A tabletop sugar-spinning machine has a 148 mm square opening in its plastic underside, below the motor and mains wiring. We need its cover, 1,000 a year. Measured from the opening's centre, eight bosses for 3.5 mm tapping screws stand on an 80 mm grid, at the corners and mid-sides. Two feet, 38.4 mm across at their roots, stand at x ±99, y -100. The table is 7 mm below the underside, screw heads included. A fan inside draws its air through this cover and needs at least 30 cm² of open area, but nothing thicker than 5 mm may get in. If the cover is metal, it needs an M3 earth point near x -54, y 54.

The cover carries no load, but it lies under live wiring, so I want something that will not burn. Galvanised steel 0.5 mm thick does that and needs no further coating. It is a flat laser-cut blank, with no tool to pay for.

At 176 mm square it laps the opening by 14 mm all round and takes the eight screws in 3.9 mm holes. The corners are rounded R10 because square ones would run into the two front feet; the round ones pass them by about 1 mm.

Air enters through 28 slots, each 32 x 4 mm: twenty in a radial ring under the motor and eight along the edges. Together they open about 35 cm². Their 4 mm width keeps out a 5 mm rod.

Being metal near mains, the plate must be earthed, so it has a 3.4 mm hole for an M3 stud at the place given.

The part in build123d (millimetres):

```python
"""Bottom plate."""

from build123d import *

SCREW_CLEAR = 3.9
M3_CLEAR = 3.4
PLATE_W = 176
PLATE_T = 0.5
PLATE_PITCH = 80
PLATE_SCREWS = [(x * PLATE_PITCH, y * PLATE_PITCH) for x in (-1, 0, 1) for y in (-1, 0, 1) if x or y]
VENTS, VENT_R, VENT_L, VENT_W, EDGE_VENT_AT = 20, 42, 32, 4, (35, 68)
PLATE_EARTH = (-54, 54)

with BuildPart() as plate:
    with BuildSketch():
        RectangleRounded(PLATE_W, PLATE_W, 10)
        with PolarLocations(VENT_R, VENTS):
            SlotOverall(VENT_L, VENT_W, mode=Mode.SUBTRACT)
        with PolarLocations(0, 4):
            with Locations(*[(s * EDGE_VENT_AT[0], EDGE_VENT_AT[1]) for s in (1, -1)]):
                SlotOverall(VENT_L, VENT_W, mode=Mode.SUBTRACT)
        with Locations(*PLATE_SCREWS):
            Circle(SCREW_CLEAR / 2, mode=Mode.SUBTRACT)
        with Locations(PLATE_EARTH):
            Circle(M3_CLEAR / 2, mode=Mode.SUBTRACT)
    extrude(amount=PLATE_T)

result = plate.part
```
